- Job: the upper skin of the left outer wing panel of a 21.5 kg drone. 100 a year.
- Datum: X aft from the hinge line, Y outward from the wing joint, Z up from the flat underside.
- Outer surface at Y 0: a Bezier curve with poles (distance behind the leading edge, Z) of (4, 16), (17.5, 28.5), (55, 39), (120, 37), (210, 16).
- Towards Y 1,045 the leading edge moves from X -210 to -115. The curve shrinks evenly about its front pole; lines between matching points are straight.
- Bonded to a leading-edge strip, a root rib, the tip, three spars, foam webs and the joiner socket's 2 mm spine (X -140, Y 6 to 98). Unsupported strips are at most 21 mm wide at the root and 26 mm further out.
- An 11 mm bolt boss comes through at X -140, Y 105, up to Z 34.
- At 4.5 g, bending squeezes the skin by about 0.32 % at the root; it also carries the panel's twist.
- Outdoors, -10 to +45 °C.

The surface is ruled and tapers evenly, so it is part of a cone. A flat sheet can take that shape without stretching, and no mould is needed.

I cut it from 0.6 mm three-ply birch, bend it over a form and paint it against damp. The grain runs at 45 degrees to the span. That makes the skin stiff against twist, and soft along the span, so the spars take most of the bending.

A skin this thin fails by buckling first. Between supports 21 mm apart I estimate that it buckles at 0.58 % of strain, about 1.8 times what 4.5 g brings; a loaded panel has to confirm that.

The sheet runs from Y 0.2 to just short of 1,045, which leaves a fine gap at either end. Its only opening is a 13 mm hole for the boss, 1 mm clear all round, so the skin needn't be placed to a tenth while the glue is wet.

The part in CadQuery (millimetres):

```python
"""Left upper skin. It is drawn as the right one and then mirrored, so in the result outward is -Y."""

import cadquery as cq

TRIM = 0.08  # a trimmed edge stands back from its joint line
SPAN = 3300
JOINT_Y = 525
ROOT_NOSE = 210
TIP_NOSE = 115
SKIN_T = 0.6
CROWN = [(4, 16), (17.5, 28.5), (55, 39), (120, 37), (ROOT_NOSE, 16)]
TIP_L = 80
PANEL_L = SPAN / 2 - JOINT_Y - TIP_L
JOINER_X = -140
JOINER_BOLT_Y = (-22, 105)
POST_HOLE = 13


def middle(pair):
    return (pair[0] + pair[1]) / 2


def wing_nose(y):
    """Chord ahead of the hinge line, y along the outer panel."""
    return ROOT_NOSE + (TIP_NOSE - ROOT_NOSE) * y / PANEL_L


def on_curve(poles, u, inset):
    """A point so far to the right of a Bezier curve."""
    points = [complex(*pole) for pole in poles]
    while len(points) > 2:
        points = [a + (b - a) * u for a, b in zip(points, points[1:])]
    way = points[1] - points[0]
    point = points[0] + way * (u - 1j * inset / abs(way))
    return point.real, point.imag


def crown_point(y, u, inset=0):
    """(X, Z) on the upper skin: u runs from 0 at its front edge to 1 at the hinge line."""
    (x0, z0), nose = CROWN[0], wing_nose(y)
    size = (nose - x0) / (ROOT_NOSE - x0)
    return on_curve([(x0 + (x - x0) * size - nose, z0 + (z - z0) * size) for x, z in CROWN], u, inset)


def crown_height(y, x, inset=0):
    shares = [0, 1.1]
    for _ in range(32):
        shares[crown_point(y, middle(shares), inset)[0] > x] = middle(shares)
    return crown_point(y, middle(shares), inset)[1]


def skin_section(y):
    """The upper skin's outline at station y."""
    shares = [k / 12 for k in range(13)]
    outer, inner = (
        [crown_point(y, u, inset) for u in shares[:-1]] + [(0, crown_height(y, 0, inset))]
        for inset in (0, SKIN_T)
    )
    return (
        cq.Workplane("XZ", origin=(0, y, 0))
        .spline(outer, parameters=shares)
        .lineTo(*inner[-1])
        .spline(inner[::-1], parameters=shares)
        .close()
        .val()
    )


def upper_skin(stations):
    """Three-ply birch with its grain at 45 degrees, as are all the skins."""
    return cq.Workplane(obj=cq.Solid.makeLoft([skin_section(y) for y in stations], True))


OUTER_STATIONS = [0.2, PANEL_L - TRIM]


def make_right_upper_skin():
    post_hole = (
        cq.Workplane("XY", origin=(JOINER_X, JOINER_BOLT_Y[1], 10))
        .circle(POST_HOLE / 2)
        .extrude(30)
    )
    return upper_skin(OUTER_STATIONS).cut(post_hole)


result = make_right_upper_skin().mirror("XZ")
```
